Both sides of a robot's forearm have a belt drive that needs covering. We need 600 covers a year, two to each arm. The two flat faces are alike, each 50 mm from the forearm's long axis. On a face, z runs toward the tool from the wrist axis and x across.

The face runs from z = −235 to +52. It is about 90 mm wide at the rear and 100 in the middle, and rounds to a nose from z = 16 on. M3 threads, 8 mm deep, are at (±38, −224) and (±43, −76). Pulleys 26 mm across stand 18 mm high on the centre line, at z = 0 on both sides, and at −102 on one side and −150 on the other.

The forearm rolls. At its rear end it must stay within 70 mm of its long axis, growing to 80 mm at z = −198. The elbow is 1 mm behind the rear edge. Customers see it; closed to IP40.

Both sides have the same face, and their pulleys all lie on the centre line. One symmetrical cover fits either side, turned by half a turn, so one mould makes all 600 a year. It is PC-ABS V0, moulded and painted.

The shell continues the forearm's rounded section and stands up to 23 mm above the face. With a 2.5 mm wall that leaves 20.5 mm inside over the wrist axis, against pulleys of 18 mm. Toward the rear the section shrinks, so its rounded corners stay at about 69 mm from the roll axis, inside the 70 allowed.

The rear end is a nearly flat wall with 1.5° of draft that leans away from the elbow, so it turns past the 1 mm gap. The front closes over the nose.

Four screws sit in wells drawn along the mould's opening direction and bear on 3.5 mm of plastic. Their 3.6 mm holes allow for shrinkage over the length.

The part in CadQuery (millimetres):

```python
"""Forearm cover."""

import math
import cadquery as cq

FOREARM = 340
DRAFT = 1.5
PILOT = 2  # depth of the recess that centres a link on its reducer
COVER_GRIP = 3.5
MOULD_DRAFT = math.tan(math.radians(1))
MOULD_FILLET = 1.5  # inside a cover, where its walls meet
COVER_CLEAR = 3.6  # ISO 273 coarse in the long covers, whose shrinkage scatters
CAP_HEAD = 5.5  # ISO 4762: head
SIZE_20_OUT = 19

J4_SEAT = 88
FORE_ROWS = [(-237, -58, 58, 64, 3), (-214, -58, 58, 69, 3.3), (-175, -57, 57, 72, 3.6), (-100, -54, 54, 73, 4), (-30, -53, 53, 73, 4), (0, -52, 52, 73, 4),
             (16, -50, 50, 72, 4), (30, -43, 43, 68, 4), (42, -31, 31, 63, 4), (49, -18, 18, 58, 4), (52, -6, 6, 55, 4)]
FORE_REAR = FOREARM - J4_SEAT - SIZE_20_OUT + PILOT
FORE_SEAT = 50
FORE_SCREWS = [(side * x, z) for x, z in ((38, -224), (43, -76)) for side in (1, -1)]


def section(z, x0, x1, half, power, slope):
    """A superellipse across z, x0 to x1 high and 2 * half wide, with draft both ways from y = 0."""
    x, high, edges = (x0 + x1) / 2, (x1 - x0) / 2, []
    lean = min(slope * half, 0.6 * high)
    turns = [k * math.pi / 400 for k in range(401)]
    rise = [abs(math.sin(t)) ** (2 / power) if 0 < k < 400 else 0 for k, t in enumerate(turns)]
    for wide in (half, -half):
        fine = [cq.Vector(x + (high - lean * r) * math.copysign(abs(math.cos(t)) ** (2 / power), math.cos(t)), wide * r, z) for t, r in zip(turns, rise)]
        run = [0]
        for a, b in zip(fine, fine[1:]):
            run.append(run[-1] + (b - a).Length)
        points = [fine[0]]
        for k in range(1, 12):
            s = run[-1] * k / 12
            i = max(j for j, length in enumerate(run) if length <= s)
            points.append(fine[i] + (fine[i + 1] - fine[i]) * ((s - run[i]) / (run[i + 1] - run[i])))
        points.append(fine[-1])
        ways = [cq.Vector(-lean, way * wide, 0).normalized() * (run[-1] / 12) for way in (1, -1)]
        edges.append(cq.Edge.makeSpline(points, tangents=ways, parameters=list(range(13)), scale=False))
    return cq.Wire.assembleEdges(edges)


def even(rows, count=24):
    """Rows at even steps, on curves through the given ones that never overshoot them."""
    steps = [math.hypot(b[0] - a[0], max(abs(v - u) for u, v in zip(a[1:4], b[1:4]))) for a, b in zip(rows, rows[1:])]
    rates = [[(v - u) / h for u, v in zip(a, b)] for a, b, h in zip(rows, rows[1:], steps)]
    slopes = [rates[0], *([2 * p * q / (p + q) if p * q > 0 else 0 for p, q in zip(a, b)] for a, b in zip(rates, rates[1:])), rates[-1]]
    out = []
    for i in range(count):
        s, k = i * sum(steps) / (count - 1), 0
        while k < len(steps) - 1 and s > steps[k]:
            s, k = s - steps[k], k + 1
        t, h = s / steps[k], steps[k]
        out.append([(1 + 2 * t) * (1 - t) ** 2 * a + t * (1 - t) ** 2 * h * p + t * t * (3 - 2 * t) * b + t * t * (t - 1) * h * q
                    for a, b, p, q in zip(rows[k], rows[k + 1], slopes[k], slopes[k + 1])])
    return out


def hull(rows, wall=0):
    """A smooth solid along z through rows (z, x0, x1, half width, fullness), less a wall all round."""
    rows = even([(z, x0 + wall, x1 - wall, half - wall, power) for z, x0, x1, half, power in rows])
    near = [(rows[max(k - 1, 0)], rows[min(k + 1, len(rows) - 1)]) for k in range(len(rows))]
    steep = [min(math.hypot(1, (b[2] - a[2]) / (b[0] - a[0])), 4) for a, b in near]
    loft = cq.Solid.makeLoft([section(*row, math.tan(math.radians(DRAFT)) * s) for row, s in zip(rows, steep)])
    return cq.Workplane(obj=loft)


def slab(rear, low, high):
    """A drafted block from one level to another, 300 long from its rear."""
    return (
        cq.Workplane("ZX", origin=(0, low, rear + 150))
        .rect(300, 140)
        .extrude(high - low, taper=DRAFT)
    )


def flared_pegs(d, level):
    """A drafted peg at each of the cover's screws."""
    cone = cq.Solid.makeCone(d / 2, d / 2 + 80 * MOULD_DRAFT, 80, dir=cq.Vector(0, 0, -1))
    return (
        cq.Workplane("XZ", origin=(0, level, 0))
        .pushPoints(FORE_SCREWS)
        .eachpoint(lambda loc: cone.moved(loc), useLocalCoordinates=True)
    )


def cover_form():
    """A cover as if it were solid, with a well and a hole for each screw."""
    holes = (
        cq.Workplane("XZ", origin=(0, FORE_SEAT - 1, 0))
        .pushPoints(FORE_SCREWS)
        .circle(COVER_CLEAR / 2)
        .extrude(-(COVER_GRIP + 1))
    )
    return (
        hull(FORE_ROWS)
        .intersect(slab(-FORE_REAR, FORE_SEAT, 90))
        .cut(flared_pegs(CAP_HEAD + 2, FORE_SEAT + COVER_GRIP))
        .cut(holes)
    )


def cover_hollow():
    """The room under a cover, less a boss round each well."""
    wall = 2.5
    rows = [(z - wall * max(z, 0) / FORE_ROWS[-1][0], *rest) for z, *rest in FORE_ROWS]
    return (
        hull(rows, wall)
        .intersect(slab(wall - FORE_REAR, FORE_SEAT - 1, 90))
        .faces("<Z").edges(">Y").fillet(MOULD_FILLET)
        .cut(flared_pegs(CAP_HEAD + 5.5, FORE_SEAT - 2))
    )


result = cover_form().cut(cover_hollow())
```
